- Feeds two upright spray pipes under a wash tub, with pure water at 4 bar and 60 °C or with air at 6 bar and 70 °C. Wetted surfaces must not give off ions, and no water may stay behind.
- Datum: the tub's axis; y to the rear.
- Pipes: 21.3 outside, 12 bore, at y 74 and 317. Their ends stand 3 below the header's top.
- A drain duct ends at y 50. At y 385 the header passes a wall through a 39 mm square hole.
- Behind the wall, from y 630: a valve with an M24 x 1.5 thread. Its 19 mm poppet closes 46 inside the mouth and lifts 5.
- From above: the supply hose, M16 x 1.5, and an M5 port that passes drying air from the air header to the water header.
- Flow: 5 L/min of water, or 1,400 L/min of free air, of which 250 leave by the M5 port for the water header.
- 80 a year.

Pipe, manifold and valve body are combined in one 35 mm square bar of 316L, sawn to 574, drilled and electropolished. This avoids a separate valve housing and its seals, where water could stay.

- **Square bar.** Its flat top takes pipes and ports, and it passes the 39 hole with 2 all round.
- **16 bore, gun-drilled from the rear only.** The front keeps a solid 10 mm end, so no plug is needed, and the bore stops 2 past the last pipe's hole. Air at 6 bar and 70 °C flows at up to 1,400 L/min / 7 × 343 / 293 / 201 mm² = 19 m/s.
- **Step from 22.5 to 16, 46 inside the mouth.** This edge is the valve's seat.
- **Supply port at y 600, M5 port at y 560.** The first lies behind the seat, the second 24 past it, so drying air can sweep everything beyond the shut valve. With both ports, one piece serves water and air.
- **Sockets 21.5 across, 3 deep.** They hold the pipes in place for welding.

The part in CadQuery (millimetres):

```python
"""Spray header. Feeds an inner and an outer spray pipe; the step in its bore is the valve's seat.

y runs from the tub's axis; x and z run from the bar's middle, which lies 42 to the side of that axis.
"""

import cadquery as cq


def size_of(limits):
    return limits[1] - limits[0]


SPRAY_D = 21.3
SPRAY_BORE = 12
INNER_PIPE_Y = 74
OUTER_PIPE_Y = 317
BLOW_OUT_Y = 560
BLOW_OUT_THREAD = 5
HEADER_BAR, HEADER_Y, HEADER_BORE, HEADER_END_WALL, HEADER_SOCKET, HEADER_INLET_Y = 35, (56, 630), 16, 10, 3, 600
HEADER_SOCKET_D = SPRAY_D + 0.2
VALVE_THREAD = 24
VALVE_THREAD_L = 14
VALVE_ROOM_D = 22.5
VALVE_SEAT = 46
PORT_THREAD = 16

top = HEADER_BAR / 2
pipes = [(0, INNER_PIPE_Y), (0, OUTER_PIPE_Y)]

header = (
    cq.Workplane("XY", origin=(0, HEADER_Y[0], 0))
    .box(HEADER_BAR, size_of(HEADER_Y), HEADER_BAR, centered=(True, False, True))
    .faces(">Y").workplane(origin=(0, 0, 0))
    .pushPoints([(0, 0)]).hole(HEADER_BORE, size_of(HEADER_Y) - HEADER_END_WALL)
    .pushPoints([(0, 0)]).hole(VALVE_ROOM_D, VALVE_SEAT)
    .pushPoints([(0, 0)]).hole(VALVE_THREAD, VALVE_THREAD_L)
    .faces(">Z").workplane(origin=(0, 0, 0))
    .pushPoints([(0, HEADER_INLET_Y)]).hole(PORT_THREAD, top)
    .pushPoints([(0, BLOW_OUT_Y)]).hole(BLOW_OUT_THREAD, top)
    .pushPoints(pipes).hole(SPRAY_BORE, top)
    .pushPoints(pipes).hole(HEADER_SOCKET_D, HEADER_SOCKET)
)

result = header
```
